We need the pin on which a wheel arm of a 600 kg indoor carrier rocks, 2 degrees each way, all day.

Measure from the inboard face of the inner frame wall, outward. The pin passes through two 6 mm steel walls, at 0 to 6 and 78 to 84 mm, both reamed to 25 mm. Between them the arm turns on two graphite-plugged bronze bushes, at 6.5 to 31.5 and 52.5 to 77.5, with a 25.01 mm bore. Nothing may stand out inboard of 0; outboard there is room to 110.

A 4 mm keeper plate is screwed to the outer wall's outside, from 84 to 88. Its straight edge lies 8.7 mm below the pin's axis, and it must stop the pin from sliding and turning. Mechanics pull the pin outward to free the arm.

The wheels push the arm up with 4 kN, centred 110 mm out from the datum, and with double that in shocks. We build 1,000 a year.

Wear decides this pin, not strength. The load comes up outboard of both bushes, so the outer one takes 4,000 x 91 / 46 = 7,900 N and the inner one pulls the other way. That bends the pin with about 88 N m at the outer bush: 57 MPa in 25 mm, and 115 in shocks. The rocking surface must be hard and smooth against bronze, so I use 16MnCr5, turned, case-hardened to 58 HRC and ground.

The diameter is 24.96 mm from end to end. That leaves 0.05 mm in the bushes and 0.04 in the walls, and a pin without steps can be ground centreless, which suits 1,000 a year.

It runs from 0.5 to 95 mm, so its inner end stays inside the wall. A cross slot 4.5 mm wide and 3.8 mm deep takes the keeper's edge. The slot's flat floor lies 8.7 mm from the axis, right on that edge. A floor 0.2 mm clear of it would leave the pin free to turn 1.3 degrees each way: it could rock with the arm and wear the walls. The slot's corner radii are only 0.2 mm, so that the keeper seats on the floor and not on them; they leave 0.1 mm of end play. The keeper must be pushed up against the floor before its screws are tightened. Its 6.6 mm holes round M6 screws let it move 0.3 mm up or down, which takes up the tolerances, but a keeper left 0.3 mm low would let the pin turn almost 2 degrees each way. Beyond the slot 6.7 mm of full section remains to take the thrust and to grip when pulling. Both ends have 1 mm chamfers to find the holes.

CAD program (build123d, mm):

```python
"""Pivot pin. The keeper plate lies in its cross slot, and keeps it from sliding and turning.

The pin's axis is z, which runs outward; the inner wall's inboard face, the brief's datum, is at z = 212. The slot is on the +x side, which points down once fitted.
"""

import math
from build123d import *

PLATE = 6
LEAD_IN = 1
SEAM_Y = 218
INNER_Y = SEAM_Y - PLATE
OUTER_Y = 290
PIN_D = 25
KEEPER_T = 4
CUT = Mode.SUBTRACT


def along(y):
    """Plane for side views (x, z); its normal points to -y."""
    return Plane.XZ.offset(-y)


def outline(*points):
    """Face inside a closed line of points; a third number rounds that corner."""
    corners = []
    for k, point in enumerate(points):
        here = Vector(*point[:2])
        if len(point) < 3:
            corners.append([here])
            continue
        back, on = ((Vector(*points[j % len(points)][:2]) - here).normalized() for j in (k - 1, k + 1))
        half = math.acos(back.dot(on)) / 2
        leg, crown = point[2] / math.tan(half), point[2] / math.sin(half) - point[2]
        corners.append([here + back * leg, here + (back + on).normalized() * crown, here + on * leg])
    edges = []
    for corner, following in zip(corners, corners[1:] + corners[:1]):
        if len(corner) == 3:
            edges.append(Edge.make_three_point_arc(*corner))
        if (following[0] - corner[-1]).length > 1e-6:
            edges.append(Edge.make_line(corner[-1], following[0]))
    face = Face(Wire(edges))
    return face if face.normal_at().Z > 0 else -face


def span(u0, u1, v0, v1, radius=0):
    """Rectangle between two limits each way."""
    return outline(*[(u, v, radius) if radius else (u, v) for u, v in ((u0, v0), (u1, v0), (u1, v1), (u0, v1))])


def prism(plane, shape, height, mode=Mode.ADD, taper=0):
    """Extrudes a shape from a plane, along its normal (or against it, if the height is negative)."""
    extrude(plane * shape, abs(height), dir=plane.z_dir * math.copysign(1, height), mode=mode, taper=taper)


def turn(*points, mode=Mode.ADD):
    """Revolves a half section (radius, z) about z."""
    revolve(Plane.XZ * outline(*points), Axis.Z, mode=mode)


PIN_Y, PIN_PLAY, PIN_SLOT = (INNER_Y + 0.5, OUTER_Y + PLATE + 11), 0.04, 3.8  # the slot's floor meets the keeper's edge, 8.7 from the axis
SLOT_Y, SLOT_R = (OUTER_Y + PLATE - 0.2, OUTER_Y + PLATE + KEEPER_T + 0.3), 0.2  # the radii stay clear of the keeper, which seats on the floor

radius = (PIN_D - PIN_PLAY) / 2
with BuildPart() as pin:
    turn((0, PIN_Y[0]), (radius, PIN_Y[0]), (radius, PIN_Y[1]), (0, PIN_Y[1]))
    chamfer(pin.edges().filter_by(GeomType.CIRCLE), LEAD_IN)
    prism(along(PIN_D), span(PIN_D / 2 - PIN_SLOT, PIN_D, *SLOT_Y, SLOT_R), 2 * PIN_D, CUT)

result = pin.part
```
